The round cable room in the foot of a floor-mounted robot opens downwards and must be shut to IP54, yet condensation has to find a way out into a 3 mm deep channel under the foot. Measured up from the foot's mounting face, the casting has a recess 281 mm across and 6 mm deep; its ceiling is a ring, open inside 256 mm, with eight M4 threads on a 269 mm circle, the first 22.5° from the fore-and-aft line, and a soft ring seal, 1 mm thick when pressed, lies against it. A steel plate lies under the foot, so nothing fitted may reach below the mounting face; 1,500 are needed a year.

The closure carries no load but has to press a soft seal evenly and stay inside a 6 mm recess. A flat disc of 2 mm DC01 does that. With 1 mm of seal, 2 mm of sheet and 2.2 mm of M4 button head, 0.8 mm is left above the mounting face; a 3 mm sheet would stand proud by 0.2 mm.

The disc is 280 mm across, which leaves 0.5 mm all round in the recess. Eight 4.5 mm holes on the 269 mm circle match the threads, so the screws are about 103 mm apart and the soft seal needs little force between them. A 3 mm hole in the middle lets condensate out into the channel under the foot.

Laser cutting makes the whole outline without a tool. Zinc plating protects the sheet where damp collects.

The model, in CadQuery:

```python
"""Base bottom plate. z = 0 is its underside, 3 mm above the foot's mounting face; z points up."""

import cadquery as cq

SHEET = 2
CLEAR = {3: 3.4, 4: 4.5, 5: 5.5, 6: 6.6, 8: 9, 10: 11, 12: 13.5, 16: 18, 20: 22}

BOTTOM_D = 280
BOTTOM_SCREWS_PCD = 269
WEEP_D = 3  # it lets condensate out under the foot

result = (
    cq.Workplane("XY")
    .circle(BOTTOM_D / 2)
    .circle(WEEP_D / 2)
    .polarArray(BOTTOM_SCREWS_PCD / 2, 22.5, 360, 8)
    .circle(CLEAR[4] / 2)
    .extrude(SHEET)
)
```
